Three leads reach a robotic hand across its moving wrist, and this part must grip them so that bending never pulls on their soldered ends in the hand. They run along x over a stepped metal heel. Seen in (y, z), the heel's top is at z = 3 as far as y = -15.6, a lower step lies at z = -2.2 as far as y = -23.1, and its side drops from there over a 5 mm edge radius. A 1.9 mm data pair lies on the top at y = -12, a 2.3 mm motor lead on the step at y = -18, and a 3.3 mm supply pair against the side at z = -8. The heel has two M2 threads at x = 37, y = -3.6 and -8. The wrist flexes 60° and deviates 20° each way, in a dry laboratory. We need ten a year.

One piece can hold all three leads if it follows the heel's steps. At ten a year I mill it from 7075-T6 in three set-ups.

It is a hook 4.4 mm wide along the leads, just more than an M2 screw's 3.8 mm head. It seats only on the heel's top face. Everywhere else it stands 0.1 mm clear, so the screws' force isn't lost on a second contact, and a 2.4 mm relief clears the heel's upper corner.

Each groove is as wide as its lead and 0.2 mm shallower, which squeezes the insulation. Sharp ends could cut that insulation as the leads move with the wrist, so both ends of every groove are rounded by 0.5 mm, which leaves 3.4 mm of full grip. The narrowest is 1.9 mm, so a 1.5 mm cutter makes it.

Both screws sit at one end, and the supply groove hangs about 17 mm to the side of the nearer one. The arm is therefore thick over the step, and leaves 1.7 mm outside the supply lead, or 1.2 mm at the groove's rounded ends.

The model, in CadQuery:

```python
"""Cable clamp. Grips the three leads where they reach the heel."""

import math
import cadquery as cq

MODULE, WORM_D = 0.8, 9.6
WRIST_TEETH = 27
WRIST_A = (WORM_D + MODULE * WRIST_TEETH) / 2
CLEAR = {1.6: 1.8, 2: 2.2, 2.5: 2.7, 3: 3.2, 4: 4.3}
DEVIATION_Z = -9.7
HOUSING_R = 7.5
HEEL_TOP = 3
HEEL_EDGE_R = 5
CLAMP_X, CLAMP_W, CLAMP_TOP, CLAMP_SQUEEZE, CLAMP_SCREWS = 37, 4.4, 6.3, 0.2, (-8, -3.6)
CLAMP_ROUND = 0.5  # at both ends of each groove, to spare the insulation
CLAMP_LEADS = {"data": 1.9, "motor": 2.3, "supply": 3.3}
CLAMP_GROOVES = {"data": (-12, HEEL_TOP + 0.85), "motor": (-18, DEVIATION_Z + HOUSING_R + 1.1), "supply": (-WRIST_A - HOUSING_R - 1.6, -8)}

top, side = DEVIATION_Z + HOUSING_R, -WRIST_A - HOUSING_R

# Corners (y, z), each rounded by a third number
corners = [(-1.2, HEEL_TOP, 0), (-1.2, CLAMP_TOP, 0), (-17, CLAMP_TOP, 4), (side - 4.8, -3.5, 4), (side - 4.8, -11.3, 2), (side - 0.1, -11.3, 0),
           (side - 0.1, top + 0.1, HEEL_EDGE_R + 0.1), (-WRIST_A - 0.1, top + 0.1, 0), (-WRIST_A - 0.1, HEEL_TOP, 0)]
clamp = (
    cq.Workplane("YZ")
    .workplane(offset=CLAMP_X - CLAMP_W / 2)
    .polyline([(y, z) for y, z, _ in corners])
    .close()
    .extrude(CLAMP_W)
)
for y, z, r in corners:
    if r:
        clamp = clamp.edges(cq.selectors.NearestToPointSelector((CLAMP_X, y, z))).fillet(r)

clamp = clamp.cut(cq.Workplane("YZ").center(-WRIST_A, HEEL_TOP).circle(2.4 / 2).extrude(50))

for lead, floor in (("data", HEEL_TOP), ("motor", top)):
    d, (y, _) = CLAMP_LEADS[lead], CLAMP_GROOVES[lead]
    low, high = floor - 3, floor + d - CLAMP_SQUEEZE
    clamp = clamp.cut(cq.Workplane("YZ").center(y, (low + high) / 2).slot2D(high - low, d, 90).extrude(50))

d, (_, z) = CLAMP_LEADS["supply"], CLAMP_GROOVES["supply"]
low, high = side - d + CLAMP_SQUEEZE, side + 3
clamp = clamp.cut(cq.Workplane("YZ").center((low + high) / 2, z).slot2D(high - low, d).extrude(50))

clamp = clamp.cut(
    cq.Workplane("XY").pushPoints([(CLAMP_X, y) for y in CLAMP_SCREWS]).circle(CLEAR[2] / 2).extrude(20)
)

# On both end faces, the edges that lie close round a lead are the grooves' ends
clamp = (
    clamp.faces("<X or >X")
    .edges()
    .filter(lambda e: any(math.dist(e.positionAt(0.5).toTuple()[1:], at) < CLAMP_LEADS[lead] / 2 + 0.3
                          for lead, at in CLAMP_GROOVES.items()))
    .fillet(CLAMP_ROUND)
)

result = clamp
```
